Cooling air enters a small aircraft through a slot in its sloping forehead, and rain comes with it. This part must pass the air and send the water back out.

Datum: outer lower edge of the slot, on the centre line; mm.

- Slot: 25 wide, 6 high. Its floor rises 1 in 10 going astern.
- Forehead wall: 1.8 thick; it goes back 22 for every 27.5 of height. The part is fixed to its inside.
- Underside of the roof: 9.2 above the datum.
- Screw bosses on both sides begin 19 from the centre line.
- Free depth: 30 astern.
- Load: its own weight and vibration. Outdoor temperatures and sun through the slot.
- Needed: 2,000 a year.

Air can climb over a rim that water can't, so the part is a short open trough behind the slot. Its floor continues the slot's 1 in 10 slope and falls forward, so rain runs out by itself.

Inside, the trough ends 14.8 behind the datum. There its rim stands 3.7 above the floor and leaves 4 under the roof for air, which can also spill over both sides.

A flange 33.4 wide and 1.2 thick follows the slope of the forehead. It reaches 3 beyond the trough's side walls and gives the area for bonding, so no screw pierces the visible face.

I mould it in ASA, which stands sunlight. The mould parts at the flange, and a core reaches through it into the trough. The side walls draw in by 1° towards the closed end so that the core comes out.

The model, in FreeCAD:

```python
"""Intake gutter. Behind the slot in the forehead: air goes on over its rim, and rain runs back out.
Drawn in its place in the aircraft: x is across, the nose points to -y and z is up. The brief's datum lies at (0, -94.8, 150)."""

import math
import FreeCAD as App
import Part
from FreeCAD import Vector

WALL, DRAFT = 1.8, 1
NOSE_Y = -106
ROOF_Z = 161
PROFILE = [(-83, 44), (-108, 70), (-108, 133.5), (-86, ROOF_Z), (84, ROOF_Z), (102, 140), (102, 44)]  # the side view, with the slopes of nose and tail
INTAKE_W, INTAKE_Z = 25, (150, 156)
GUTTER_Y, GUTTER_WALL, GUTTER_FALL = -80, 1.2, 0.1  # behind the intake


def prism(points, ends, inset=0):
    """An outline (y, z) extruded along x."""
    corners = [Vector(ends[0], y, z) for y, z in points]
    face = Part.Face(Part.makePolygon(corners + corners[:1]))
    if inset:
        face = face.makeOffset2D(-inset, join=2)
    return face.extrude(Vector(ends[1] - ends[0], 0, 0))


def tapered(xs, zs, ends):
    """A block along y that narrows by the draft from its first end to its second."""
    lean = abs(ends[1] - ends[0]) * SLOPE
    wires = []
    for y, inset in zip(ends, (0, lean)):
        x0, x1 = xs[0] + inset, xs[1] - inset
        z0, z1 = zs[0] + inset, zs[1] - inset
        corners = [Vector(x0, y, z0), Vector(x1, y, z0), Vector(x1, y, z1), Vector(x0, y, z1)]
        wires.append(Part.makePolygon(corners + corners[:1]))
    return Part.makeLoft(wires, True, True)


def span(half, middle=0):
    return middle - half, middle + half


SLOPE = math.tan(math.radians(DRAFT))


def hull(inset=0):
    """The room so far inside the body's nose and roof; the flanks lie well clear of the gutter."""
    return prism(PROFILE, span(40), inset)


INTAKE_FLOOR = [(y, INTAKE_Z[0] + GUTTER_FALL * (y + 95)) for y in (NOSE_Y, GUTTER_Y)]


def gutter_length(grown, top):
    """The channel behind the intake, or the trough round it."""
    length = tapered(span(INTAKE_W / 2 + grown), (INTAKE_Z[0] - 5, top), (GUTTER_Y - 16, GUTTER_Y + grown))
    floor = [(y + grown, z - grown) for y, z in INTAKE_FLOOR]
    return length.common(prism([*floor, (GUTTER_Y + grown, ROOF_Z), (NOSE_Y, ROOF_Z)], span(INTAKE_W)))


low, high = INTAKE_Z
left, right = span(INTAKE_W / 2 + GUTTER_WALL + 3)
gutter = Part.makeBox(right - left, GUTTER_Y - NOSE_Y, high - low + 6.3, Vector(left, NOSE_Y, low - 4.5))  # the flange that it is bonded by
gutter = gutter.cut(hull(WALL + GUTTER_WALL))
gutter = gutter.fuse(gutter_length(GUTTER_WALL, high - 0.5)).removeSplitter()
gutter = gutter.common(hull(WALL))
gutter = gutter.cut(gutter_length(0, high))

result = gutter.removeSplitter()
Part.show(result)
```
